Two cables, 3.5 and 3 mm thick, enter a robot's tilting wrist through its undriven pivot. The pivot fits a 40 mm pocket in the wrist body, whose floor is 31 mm and whose rim is 33.5 mm from the wrist centre along the axis, with four M3 threads on a 28 mm circle. It carries a sealed 40 x 52 x 7 mm bearing whose inner face is at 36.5 mm, with up to about 150 N sideways and as much along the axis. A rubber cable grip of 14 mm sits on the axis, against the pocket's floor round an 11.5 mm cable hole, and is pressed from outside at 37 mm by a cable drum, held by two M3 screws on a 20.4 mm circle. Two earth lugs with M3 screws must also find a place, on bare metal. The arm works indoors, and 200 of these are made a year.

This pivot is a bearing journal, a cable entry and a mounting plate at once. I turn it from C45 bar and leave it oiled, not painted, so the earth lugs have bare metal.

A 39.97 mm spigot centres it in the wrist, and a 43 mm collar sets the bearing's place and stays 0.3 mm off the wrist's face. The journal is bored to 35 mm from outside, which leaves a 2.5 mm wall under the bearing and a sunk floor for everything that is screwed on.

That floor is 6 mm thick, from 31 to 37 mm, enough for M3 threads right through. The 14 mm bore in its middle holds the rubber grip. Four clearance holes on the 28 mm circle fix the part to the wrist. Two threads between them on the same circle take the earth lugs, and two on the 20.4 mm circle take the drum, so no screw shares a place.

The model, in build123d:

```python
"""Idler trunnion."""

import math
from collections import namedtuple
from build123d import *

Turned = namedtuple("Turned", "start outside inside")
Holes = namedtuple("Holes", "kind size plane spots depth sink", defaults=(0,))


def circle(d, count, start=0):
    return [(d / 2 * math.cos(a), d / 2 * math.sin(a)) for a in (math.radians(start + 360 * k / count) for k in range(count))]


def top(z):
    return Plane.XY.offset(z)


PITCH = {3: 0.5, 4: 0.7, 5: 0.8, 6: 1, 10: 1, 16: 1.5}  # M10 and M16 are fine threads
CLEARANCE, CLOSE = {3: 3.4, 4: 4.5, 5: 5.5, 10: 11}, {4: 4.3, 5: 5.3}  # ISO 273, medium and fine
COUNTERBORE = {3: 6, 4: 8, 5: 10, 10: 22}
LEAD_IN = 0.5
EDGE = 0.4
CUP_BORE = 11
CUP_ROOM = 37
RING_BEARING = (40, 52, 7)
BEARING_BOND, END_GAP = 0.03, 0.3  # play of the spigot, and of the bearing's ring, which is set in retaining compound; the collar's gap to the wrist's face
WRIST_HALF = 33.5
BEARING_FLOOR = 36.5
TRUNNION_SEAT = 31
J5_BOSS = 34
TRUNNION_END = 45
TRUNNION_COLLAR = 43
IDLER_PCD = 28
CABLE_BORE = 14
TRUNNION_D = RING_BEARING[0] - BEARING_BOND
DRIVE_TRUNNION = Turned(TRUNNION_SEAT,
    [(TRUNNION_D, WRIST_HALF + END_GAP), (TRUNNION_COLLAR, BEARING_FLOOR), (TRUNNION_D, TRUNNION_END)],
    [(CUP_BORE, J5_BOSS), (CUP_ROOM, TRUNNION_END)])
IDLER_TRUNNION = DRIVE_TRUNNION._replace(inside=[(CABLE_BORE, TRUNNION_SEAT + 6), (35, TRUNNION_END)])
IDLER_HOLES = Holes("clear", 3, top(IDLER_TRUNNION.inside[0][1]), circle(IDLER_PCD, 4, 45), 6)
IDLER_EARTH_TAPS = IDLER_HOLES._replace(kind="tap through", spots=circle(IDLER_PCD, 2))
DRUM_D = 27
DRUM_POST = 6.6
DRUM_MOUTH = (90, 190)
DRUM_TAPS = IDLER_EARTH_TAPS._replace(spots=circle(DRUM_D - DRUM_POST, 2, DRUM_MOUTH[0]))


def contour(shape):
    """The half section of a turned piece as (radius, z), up the outside and down the inside, its outer corners chamfered."""
    sides = []
    for steps in (shape.outside, shape.inside):
        starts = [shape.start] + [step[1] for step in steps]
        sides.append([p for z, (d, end, *cone) in zip(starts, steps) for p in (Vector(d / 2, z), Vector((cone or [d])[0] / 2, end))])
    ring, points = sides[0] + sides[1][::-1], []
    for a, b, c in zip(ring[-1:] + ring, ring, ring[1:] + ring[:1]):
        size = min(EDGE, (b - a).length / 3, (c - b).length / 3)
        square = size > 0 and b.X > 0 and (b - a).normalized().cross((c - b).normalized()).Z > 0.9
        points += [b + (a - b).normalized() * size, b + (c - b).normalized() * size] if square else [b]
    return [(p.X, p.Y) for p, q in zip(points, points[1:] + points[:1]) if (p - q).length > 1e-6]


def section(points):
    return Face(Wire.make_polygon([(r, 0, z) for r, z in points]))


def half_section(shape):
    return section(contour(shape))


def bore_section(mouth, steps, lead=LEAD_IN):
    """The half section of a stepped bore that goes down from z = mouth: steps (diameter, down to z), with a lead-in."""
    points = [(0, mouth), (steps[0][0] / 2 + lead, mouth)]
    for z, (d, end) in zip([mouth - lead] + [step[1] for step in steps], steps):
        points += [(d / 2, z), (d / 2, end)]
    return section(list(dict.fromkeys(points + [(0, steps[-1][1])])))


def hole_steps(holes):
    m, depth = holes.size, holes.depth
    if holes.kind == "tap":
        return [(m, -depth), (m - PITCH[m], -depth - 2 * PITCH[m])]
    if holes.kind == "ream":
        return [(m, -depth), (m - 0.2, -depth - 1)]
    if holes.kind == "bored":
        return [(COUNTERBORE[m], -holes.sink), (CLEARANCE[m], -depth)]
    if holes.kind == "close":
        return [(CLOSE[m], -depth)]
    return [(CLEARANCE[m] if holes.kind in ("clear", "sunk") else m, -depth)]


def places(holes, lift=0):
    return [holes.plane.location * Pos(x, y, lift) for x, y in holes.spots]


def drill(*patterns):
    """Cuts patterns of holes in the piece that is being built."""
    cutters = []
    for holes in patterns:
        lead = (2.24 * holes.size - CLEARANCE[holes.size]) / 2 if holes.kind == "sunk" else 0  # ISO 10642
        cutter = Solid.revolve(bore_section(0, hole_steps(holes), lead), 360, Axis.Z)
        cutters += [place * cutter for place in places(holes)]
    add(cutters, mode=Mode.SUBTRACT)


def notch(*patterns):
    """Cuts patterns of notches in the piece that is being built."""
    for notches in patterns:
        with BuildSketch(notches.plane) as outline:
            with Locations(*[Rot(0, 0, angle) * Pos(notches.radius + notches.long / 2) for angle in notches.angles]):
                SlotOverall(notches.long, notches.width)
        extrude(outline.sketch, -notches.depth, mode=Mode.SUBTRACT)


def turned(shape, *patterns, notches=()):
    with BuildPart() as piece:
        revolve(half_section(shape), Axis.Z)
        if patterns:
            drill(*patterns)
        notch(*notches)
    return piece.part


result = turned(IDLER_TRUNNION, IDLER_HOLES, IDLER_EARTH_TAPS, DRUM_TAPS)
```
